A robot's drive sprocket is two 2 mm discs that must turn together on one gearmotor shaft, with no bearing beyond them. From the motor's mounting face, the 5 mm shaft reaches 16 mm and has a flat, 2 mm from its axis, from 5.5 mm on; fixed screw heads reach 3.7 mm; the inner disc lies at 14 to 16 mm with a 12.2 mm hole flatted 5.1 mm from the axis, and the outer at 44 to 46 mm with a 6.1 mm hole flatted at 2.55 mm. Both flats face the same way, and the inner disc's three screw heads, on a 10.5 mm radius with one opposite the flat, stand at 11 to 14 mm; these M3 screws and three in the outer disc, all in 3.1 mm holes, hold three 28 mm spacers between the discs; the part passes 0.33 N m at stall and 15 N sideways, at worst at 45 mm, and 6,000 are made a year.

The two holes call for a stepped round part, so it is turned from 12 mm aluminium 6061-T6, with both flats milled in one set-up to bring the discs' teeth into line. The flats' clearance still leaves each disc 1.8° either way, 0.8 mm at the teeth, so it is the spacers that hold the two rows in line, within about 0.26 mm.

The body is 39 mm long and starts 5 mm from the motor face, clear of the screw heads. That puts 11 mm of shaft in its bore. Two M3 set screws press on the shaft's flat. They sit inboard of the inner disc and midway between two of its screw heads, so a key reaches them.

A flat 5 mm from the axis drives the inner disc. The outer disc sits on a 6 mm spigot with its own flat. The spigot is 1.7 mm long, 0.3 mm less than the disc's thickness, so an M4 screw in the end, with an 8.2 mm conical washer under its 7 mm head, clamps the disc against the shoulder and not the spigot.

The part in build123d (millimetres):

```python
"""Coupling. The motor's shaft goes in at z = 0, under two set screws; the long flat drives the inner disc, and the outer disc is clamped on the flatted spigot."""

from math import radians, tan
from build123d import *

TAP_DRILL = {2: 1.6, 3: 2.5, 4: 3.3}
DRILL_POINT = 118
BREAK, MOUTH = 0.3, 0.2  # chamfers of edges, and of tapped and reamed holes
COUPLING_D, COUPLING_LENGTH = 12, 39
BORE_D, BORE_DEPTH, BORE_DRILL_D, BORE_DRILL = 5, 12, 4.8, 13  # for the motor's 5 mm D shaft
SET_SCREWS = (2.8, 7.3)
COUPLING_FLAT = 5
COUPLING_FLAT_FROM = 8.5
SPIGOT_D = 6
SPIGOT = 1.7
SPIGOT_FLAT = 2.5
HUB_THREAD, HUB_DRILL = 12.5, 15.5
SET_SCREW_ANGLE = -60  # from the disc screw opposite the flats, midway between it and the next
UP = (Align.CENTER, Align.CENTER, Align.MIN)


def blind_hole(d, depth, drill_d, drill):
    """What a tapped or reamed hole takes away, from z = 0 downward: chamfer, finished size, drilled size and the drill's point."""
    r, point = drill_d / 2, drill_d / 2 / tan(radians(DRILL_POINT / 2))
    with BuildPart(mode=Mode.PRIVATE) as hole:
        with BuildSketch(Plane.XZ):
            Polygon((0, 0), (0, -drill - point), (r, -drill), (r, -depth), (d / 2, -depth), (d / 2, -MOUTH), (d / 2 + MOUTH, 0), align=None)
        revolve(axis=Axis.Z)
    return hole.part


def tapped_hole(d, thread, drill):
    return blind_hole(d, thread, TAP_DRILL[d], drill)


with BuildPart() as coupling:
    Cylinder(COUPLING_D / 2, COUPLING_LENGTH, align=UP)
    Cylinder(SPIGOT_D / 2, COUPLING_LENGTH + SPIGOT, align=UP)
    rims = coupling.edges().filter_by(GeomType.CIRCLE)
    chamfer([*rims.group_by(SortBy.RADIUS)[-1], rims.sort_by(Axis.Z)[-1]], BREAK)
    with Locations(Rot(180, 0, 0)):
        add(blind_hole(BORE_D, BORE_DEPTH, BORE_DRILL_D, BORE_DRILL), mode=Mode.SUBTRACT)
    with Locations((0, 0, COUPLING_LENGTH + SPIGOT)):
        add(tapped_hole(4, HUB_THREAD, HUB_DRILL), mode=Mode.SUBTRACT)
    with Locations((-COUPLING_FLAT, 0, COUPLING_FLAT_FROM), (-SPIGOT_FLAT, 0, COUPLING_LENGTH)):
        Box(COUPLING_D, COUPLING_D, COUPLING_LENGTH, align=(Align.MAX, Align.CENTER, Align.MIN), mode=Mode.SUBTRACT)
    with BuildSketch(Plane.YZ.rotated((0, 0, SET_SCREW_ANGLE))):
        with Locations(*[(0, z) for z in SET_SCREWS]):
            Circle(3 / 2)
    extrude(amount=COUPLING_D, mode=Mode.SUBTRACT)

result = coupling.part
```
